A micro servo needs a top for its case that houses the gears, holds the upper ends of their axes and fixes the servo to a panel. With z from the servo's base and x from mid-length (mm), it meets the 23.2 by 12 middle case at z 15.6, over a raised deck of 21.5 by 10.3, 0.5 high and cut back at its corners to 1.15 inside the screws' axes, and four 1 mm screws at x ±10.4, y ±4.8 reach z 18.9; a bearing bush, 5.6 across and 1.6 long, starts at z 23.2 on x 5.7 and brings 60 N sideways from a 3.98 shaft that runs through it and out to the horn, and a 1.2 pin at x -0.6 ends at z 24.6 with 40 N. Wheels 10.2 across turn about the bush's axis up to z 23.0 and about the pin up to z 19.9, a 3.5 pinion continues to z 23.3, a horn turns above z 26, and the panel (opening 23.6 by 12.4, 2 mm screw holes 28.6 apart) lies at z 16.6; 100,000 a year, -15 to 70 °C.

Glass-filled nylon, moulded, gives housing, seats and mounting ears in one shot. The mould parts at z 18.0, just under the ears' upper face, and the outside drafts away from there. The ears are 1.6 mm thick and pocketed from below, which leaves a rim and a 3.4 mm boss round each hole and keeps the walls even.

A round turret, 11.9 mm across, follows the wheels; the room inside starts at 10.56 mm and still clears them by about 0.1 mm at its drafted top. The bush goes in from inside, 0.06 mm tight, and stops on a 0.7 mm lip, so a pull on the horn only seats it harder. The pin's blind seat is 1.2 mm deep, with a small pip outside to thicken its roof. The screws form their own thread in 0.8 mm holes, 3.9 mm deep.

CAD program (build123d, mm):

```python
"""Top case."""

import math
from functools import cache
from build123d import *

LENGTH, WIDTH, HEIGHT = 23.2, 12, 25.5
CORNER_R, EDGE_R, SEAM_BREAK = 0.4, 0.2, 0.08
WALL, DRAFT, INSIDE_R, FLOOR_R = 0.8, 0.5, 0.25, 0.15
LEAN = math.tan(math.radians(DRAFT))
UPPER_SEAM = 15.6
OUTPUT_X, CENTRES = 5.7, 6.3
PIN_X = OUTPUT_X - CENTRES
SHOULDER_Z, NOSE_Z, SLOPE_X, SLOPE_R = 21.4, 20.4, -4, 25
TURRET_D, LOBE_D, TURRET_Z, WEB_Z = 11.9, 5.8, 25.1, 23.1
COLLAR_D, COLLAR_HOLE = 6.2, 4.1
PIP_D, PIP_H, CREASE_R = 2.3, 0.25, 0.3
PANEL_X, PANEL_L, PANEL_W, PANEL_DEPTH = -8.1, 6, 10.2, 0.2
DIMPLE_X, DIMPLE_D, DIMPLE_DEPTH, DIMPLE_STUB = -8, 2.2, 0.35, 1
SLOPE = (SHOULDER_Z - NOSE_Z) / (SLOPE_X + LENGTH / 2)
DIMPLE_Z = SHOULDER_Z - PANEL_DEPTH - (SLOPE_X - DIMPLE_X) * SLOPE
EAR_SPAN, EAR_W, EAR_R, EAR_Z, EAR_T = 32.4, 11, 0.8, 16.6, 1.6
EAR_TOP = EAR_Z + EAR_T
PARTING_Z = EAR_TOP - EDGE_R
EAR_RIM, EAR_POCKET, EAR_BOSS, EAR_EDGE_R = 0.6, 0.7, 3.4, 0.15
EJECTOR_X, EJECTOR_Y, EJECTOR_D, EJECTOR_DEPTH = 13.6, 3.3, 2, 0.05
MOUNT_PITCH, MOUNT_D = 28.6, 2
BUSH_OD = 5.6
BUSH_L = 1.6
BUSH_Z = 23.2
BUSH_GRIP = 0.06
LOBE_CEILING, WHEEL_ROOM_D = 23.4, 10.56
SCREW_X = 10.4
SCREW_Y = 4.8
SCREW_D = 1
SCREW_PILOT = 0.8
PILOT_DEPTH = 3.9
POST_R = 1.1
SCREWS = [(sx * SCREW_X, sy * SCREW_Y) for sx in (1, -1) for sy in (1, -1)]
DECK_TOP = 16.1
PIN_D = 1.2
PIN_L = 10
PIN_Z = 14.6
PIN_GRIP = 0.015
THRUST_H = 0.1
END_PLAY, GEAR_PLAY, WHEEL_GAP = 0.05, 0.08, 0.4  # each gear has GEAR_PLAY over it; wheels that overlap stand WHEEL_GAP apart
LEAD_IN = 0.1
STAKE_T = 0.1
WHEEL_T = {1: 0.6, 2: 0.8, 3: 1.3}
GEAR_Z = {n: DECK_TOP + THRUST_H + STAKE_T + sum(WHEEL_T[k] + WHEEL_GAP for k in range(1, n)) + GEAR_PLAY * (n > 2) for n in (1, 2, 3, 4)}
SPLINE_TIP = 28.5
LOW = (Align.CENTER, Align.CENTER, Align.MIN)


def level(z):
    return Plane.XY.offset(z)


def corner_blocks(radius, corner=POST_R):
    """Four blocks that fill the case's corners, rounded about the screws."""
    reach = 3
    with BuildSketch() as blocks:
        with Locations([(x + math.copysign(reach - radius, x), y + math.copysign(reach - radius, y)) for x, y in SCREWS]):
            RectangleRounded(2 * reach, 2 * reach, corner)
    return blocks.sketch


def case_outline():
    with BuildSketch() as outline:
        RectangleRounded(LENGTH, WIDTH, CORNER_R)
    return outline.sketch


def room_outline(inset=0.0, post=POST_R):
    """The inside of the case between its walls and screw posts."""
    posts = corner_blocks(post)
    with BuildSketch() as room:
        Rectangle(LENGTH - 2 * (WALL + inset), WIDTH - 2 * (WALL + inset))
        add(posts, mode=Mode.SUBTRACT)
        fillet([v for v in room.vertices() if max(abs(v.X) - LENGTH / 2, abs(v.Y) - WIDTH / 2) > -WALL - inset - END_PLAY], INSIDE_R)
    return room.sketch


def above_roof(drop=0.0):
    """All that lies over the shoulder and its slope, lowered by drop."""
    with BuildPart() as space:
        with BuildSketch(Plane.XZ) as side:
            with Locations((0, -drop)):
                Polygon((-LENGTH, SHOULDER_Z - SLOPE * (SLOPE_X + LENGTH)), (SLOPE_X, SHOULDER_Z), (LENGTH, SHOULDER_Z), (LENGTH, SPLINE_TIP), (-LENGTH, SPLINE_TIP), align=None)
            fillet(side.vertices().filter_by_position(Axis.X, SLOPE_X - 1, SLOPE_X + 1), SLOPE_R)
        extrude(amount=WIDTH, both=True)
    return space.part


def drafted(d, z0, z1, x=0.0, y=0.0, angle=DRAFT):
    """A round boss or hole, d across at z0, that narrows toward z1."""
    return Solid.make_cone(d / 2, d / 2 - abs(z1 - z0) * math.tan(math.radians(angle)), abs(z1 - z0), Plane((x, y, z0), z_dir=(0, 0, z1 - z0)))


def tapered(outline, z0, z1):
    """The outline, true to size at z0, extruded to z1 with draft."""
    start = Plane((0, 0, z0), z_dir=(0, 0, z1 - z0))
    prisms = [Solid.extrude(Pos(Z=z0) * face, (0, 0, z1 - z0)) for face in outline.faces()]
    return Part([prism.draft([side for side in prism.faces() if abs(side.normal_at().Z) < 0.5], start, DRAFT) for prism in prisms])


def dimple(place):
    """A round dimple with its stub, sunk along -z of place."""
    with BuildPart() as sunk:
        add(drafted(DIMPLE_D + 0.3, 0.2, -DIMPLE_DEPTH, angle=35))
        add(drafted(DIMPLE_STUB, -DIMPLE_DEPTH, -DIMPLE_DEPTH / 2, angle=20), mode=Mode.SUBTRACT)
    return place * sunk.part


def web_outline(inset=0.0):
    """The webs lie on the tangents from lobe to turret."""
    r0, r1 = LOBE_D / 2 - END_PLAY - inset, TURRET_D / 2 - 2 * END_PLAY - inset
    sine = (r1 - r0) / CENTRES
    cosine = math.sqrt(1 - sine**2)
    with BuildSketch() as plan:
        Polygon(*[(x - r * sine, side * r * cosine) for x, r, side in ((PIN_X, r0, -1), (OUTPUT_X, r1, -1), (OUTPUT_X, r1, 1), (PIN_X, r0, 1))], align=None)
    return plan.sketch


@cache
def top_skin():
    """The top case as a solid. The mould parts just under the ears' upper face."""
    roof, web = above_roof(), web_outline()
    slope = (0, -math.degrees(math.atan(SLOPE)), 0)
    gate = dimple(Location((DIMPLE_X, 0, DIMPLE_Z), slope))
    with BuildPart() as panel:  # its edge is bevelled
        with BuildSketch(Location((PANEL_X, 0, DIMPLE_Z + (PANEL_X - DIMPLE_X) * SLOPE), slope)):
            RectangleRounded(PANEL_L - PANEL_DEPTH, PANEL_W - PANEL_DEPTH, EDGE_R)
        extrude(amount=2 * PANEL_DEPTH, taper=-35)
    with BuildPart() as turret:
        add([drafted(TURRET_D + 2 * (SHOULDER_Z - EAR_TOP) * LEAN, EAR_TOP, TURRET_Z, OUTPUT_X), drafted(LOBE_D, EAR_TOP, TURRET_Z, PIN_X)])
        fillet([edge for edge in turret.edges() if edge.bounding_box().size.Z > 1 and abs(edge.center().Y) > 1], CREASE_R)
        fillet(turret.edges().group_by(Axis.Z)[-1], EDGE_R)
        add(drafted(COLLAR_D, TURRET_Z, HEIGHT, OUTPUT_X, angle=45))
        add(drafted(PIP_D, TURRET_Z, TURRET_Z + PIP_H, PIN_X, angle=45))
    with BuildPart() as webs:
        add(tapered(web, NOSE_Z, WEB_Z))
        fillet(webs.edges().group_by(Axis.Z)[-1], EDGE_R)
    with BuildPart() as ears:
        with BuildSketch(mode=Mode.PRIVATE) as plan:
            RectangleRounded(EAR_SPAN, EAR_W, EAR_R)
        add([tapered(plan.sketch, PARTING_Z, EAR_TOP), tapered(plan.sketch, PARTING_Z, EAR_Z)])
        fillet(ears.edges().group_by(Axis.Z)[-1] + ears.edges().group_by(Axis.Z)[0], EAR_EDGE_R)
        with BuildSketch(level(EAR_Z)):
            RectangleRounded(EAR_SPAN - 2 * EAR_RIM, EAR_W - 2 * EAR_RIM, EAR_R - EAR_RIM)
            with GridLocations(MOUNT_PITCH, 0, 2, 1):
                Circle(EAR_BOSS / 2, mode=Mode.SUBTRACT)
        extrude(amount=EAR_POCKET, mode=Mode.SUBTRACT)
        with Locations((0, 0, EAR_Z + EAR_POCKET)), GridLocations(2 * EJECTOR_X, 2 * EJECTOR_Y, 2, 2):  # the ejector pins' lands
            Cylinder(EJECTOR_D / 2, EJECTOR_DEPTH, align=LOW, mode=Mode.SUBTRACT)
    with BuildPart() as skin:
        add(tapered(case_outline(), PARTING_Z, TURRET_Z))
        add(roof, mode=Mode.SUBTRACT)
        rim = [edge for face in skin.faces() if abs(face.normal_at().Z) < 0.5 for edge in face.edges() if edge.bounding_box().min.Z > EAR_TOP + 1]
        fillet(rim, EDGE_R)
        add(tapered(case_outline(), PARTING_Z, UPPER_SEAM))
        chamfer(skin.edges().group_by(Axis.Z)[0], SEAM_BREAK)
        add([ears.part, turret.part, webs.part])
        add([panel.part, gate], mode=Mode.SUBTRACT)
    return skin.part


skin, outline, ceiling, web = top_skin(), room_outline(), above_roof(WALL + PANEL_DEPTH), web_outline(WALL + LEAD_IN)
with BuildPart() as room:
    add(tapered(outline, UPPER_SEAM, SHOULDER_Z))
    add(ceiling, mode=Mode.SUBTRACT)
    fillet([edge for face in room.faces() if abs(face.normal_at().Z) < 0.5 for edge in face.edges() if edge.bounding_box().min.Z > EAR_TOP], FLOOR_R)
    add(tapered(web, NOSE_Z - 1, WEB_Z - WALL))
    add(drafted(DIMPLE_D + 2 * WALL, DIMPLE_Z - DIMPLE_DEPTH, DIMPLE_Z - WALL - DIMPLE_DEPTH - PANEL_DEPTH, DIMPLE_X, angle=30), mode=Mode.SUBTRACT)
    drum = drafted(WHEEL_ROOM_D, UPPER_SEAM, TURRET_Z - WALL, OUTPUT_X)  # running room for wheel 2 and the output gear
    add(drum.fillet(INSIDE_R, drum.edges().group_by(Axis.Z)[-1]))
    add(drafted(WHEEL_ROOM_D, UPPER_SEAM, GEAR_Z[3] + WHEEL_T[3] + 3 * GEAR_PLAY, PIN_X))  # and for wheels 1 and 3
    add(drafted(BUSH_OD + 2 * WALL, TURRET_Z - WALL, BUSH_Z + LEAD_IN, OUTPUT_X), mode=Mode.SUBTRACT)
    add(drafted(LOBE_D - 2 * WALL, NOSE_Z - 1, LOBE_CEILING, PIN_X))
with BuildPart() as case:
    add(skin)
    add(room.part, mode=Mode.SUBTRACT)
    with Locations(Plane((OUTPUT_X, 0, BUSH_Z + LEAD_IN), z_dir=(0, 0, -1))):  # the bush's seat, and the lip that it stops on
        CounterSinkHole((BUSH_OD - BUSH_GRIP) / 2, BUSH_OD / 2 + LEAD_IN, BUSH_L - LEAD_IN, 90)
        Hole(COLLAR_HOLE / 2, HEIGHT - BUSH_Z)
    with Locations(Plane((PIN_X, 0, LOBE_CEILING), z_dir=(0, 0, -1))):  # upper seat of the gear pin
        CounterSinkHole((PIN_D - PIN_GRIP) / 2, PIN_D / 2 + LEAD_IN, PIN_Z + PIN_L - LOBE_CEILING, 90)
    with Locations([Plane((x, y, UPPER_SEAM), z_dir=(0, 0, -1)) for x, y in SCREWS]):
        CounterSinkHole(SCREW_PILOT / 2, SCREW_D / 2 + END_PLAY, PILOT_DEPTH, 60)
    with Locations((0, 0, EAR_Z)), GridLocations(MOUNT_PITCH, 0, 2, 1):
        Cylinder(MOUNT_D / 2, EAR_T, align=LOW, mode=Mode.SUBTRACT)

result = case.part
```
